- The end of a luggage lock's cable that is pushed into the body, caught there and released.
- Datum: the latch's holding face, on the ferrule's axis; plus is outward.
- The latch plate lies from 0 to 1.4 mm. Its nose has a notch of 0.95 mm radius round the axis, and moves about 1.9 mm sideways to let go. On closing, the ferrule itself must push it aside.
- A sprung ejector rests against the tip at -1.8 mm with 6 N.
- The guide in the body is 3.6 mm across, from 1.5 to 6.2 mm.
- Cable: 2.4 mm steel rope in a 3.2 mm PVC jacket, which begins about 11 mm from the datum. No bare rope may show.
- It must pass zip slider holes of 3.5 mm.
- Pull: 100 N.
- Rain, salt air and much handling. 200,000 a year.

The slider holes set the limit: nothing may exceed 3.4 mm. That leaves no room for a crimp sleeve over the cable, so the ferrule itself is swaged on the rope. Its socket is 9 mm deep, and the last 8.5 mm is closed to six flats, 3.2 mm across. A mouth 1 mm deep takes the jacket's end and hides the rope.

The model shows the ferrule after swaging. Those last 8.5 mm are turned larger: a barrel 3.7 mm across round the 2.6 mm socket, ending in a bell 3.9 mm across and 1.2 mm long, whose 3.25 mm mouth lets the jacket in. The barrel's 5.4 mm² of brass then closes the bore to 2 mm on the rope, within the 3.4 mm limit. Turned at 3.4 mm, it would have 3.8 mm², close only to about 2.5 mm and not grip.

The neck is 1.8 mm across, which fits the latch's notch, and 1.7 mm long for the 1.4 mm plate. At 100 N it sees 100 / 2.54 mm² = 39 MPa, which brass bears. The head keeps a full-width land of 0.5 mm under the latch. Below it a cone 1.3 mm long narrows to 1.5 mm and pushes the latch aside on closing.

It is turned from brass C260, which cuts less freely than leaded brass but swages without cracking and takes nickel plate.

The model, in CadQuery:

```python
"""Locking ferrule, as swaged on the cable."""

from math import cos, radians, sin, tan
import cadquery as cq

PLAY = 0.1
FERRULE_D = 3.4
FERRULE_TOP = 20.6
SWAGE_AF = 3.2
SOCKET_D, SOCKET_L = 2.6, 9  # the socket as drilled, before swaging
MOUTH_L = 1  # takes the jacket's end
SWAGE_L, WAIST_D, LIP_D = 8.5, 2, 2.6
TIP_D, CONE_L, HEAD_LAND, FERRULE_EDGE = 1.5, 1.3, 0.5, 0.3
LATCH_Y = 8.8
LATCH_T = 1.4
LOCK_NECK_D = 1.8
LOCK_NECK_L = LATCH_T + 3 * PLAY

r, top, socket = FERRULE_D / 2, FERRULE_TOP - LATCH_Y, SOCKET_D / 2
floor, swage, point = top - SOCKET_L, top - SWAGE_L, tan(radians(31))
bore, mouth = WAIST_D / 2, LIP_D / 2

head = [(0, -HEAD_LAND - CONE_L), (TIP_D / 2, -HEAD_LAND - CONE_L), (r, -HEAD_LAND)]

# Head (corners up to z = 0), neck, shank and barrel
body = (
    cq.Workplane("XZ")
    .polyline([
        *head, (r, 0), (LOCK_NECK_D / 2, 0), (LOCK_NECK_D / 2, LOCK_NECK_L),
        (r - FERRULE_EDGE, LOCK_NECK_L), (r, LOCK_NECK_L + FERRULE_EDGE),
        (r, top), (mouth, top), (mouth, top - MOUTH_L),
        (bore, top - MOUTH_L - (mouth - bore) * point),
        (bore, swage), (socket, floor), (0, floor - socket * point),
    ])
    .close()
    .revolve(360, (0, 0, 0), (0, 1, 0))
)

# the barrel is swaged six-sided on the bare rope and the jacket's end
corner = SWAGE_AF / 2 / cos(radians(30))
hexagon = [(corner * cos(radians(a)), corner * sin(radians(a))) for a in range(30, 390, 60)]
die = (
    cq.Workplane("XY", origin=(0, 0, swage))
    .circle(FERRULE_D)
    .polyline(hexagon)
    .close()
    .extrude(SWAGE_L)
)

result = body.cut(die)
```
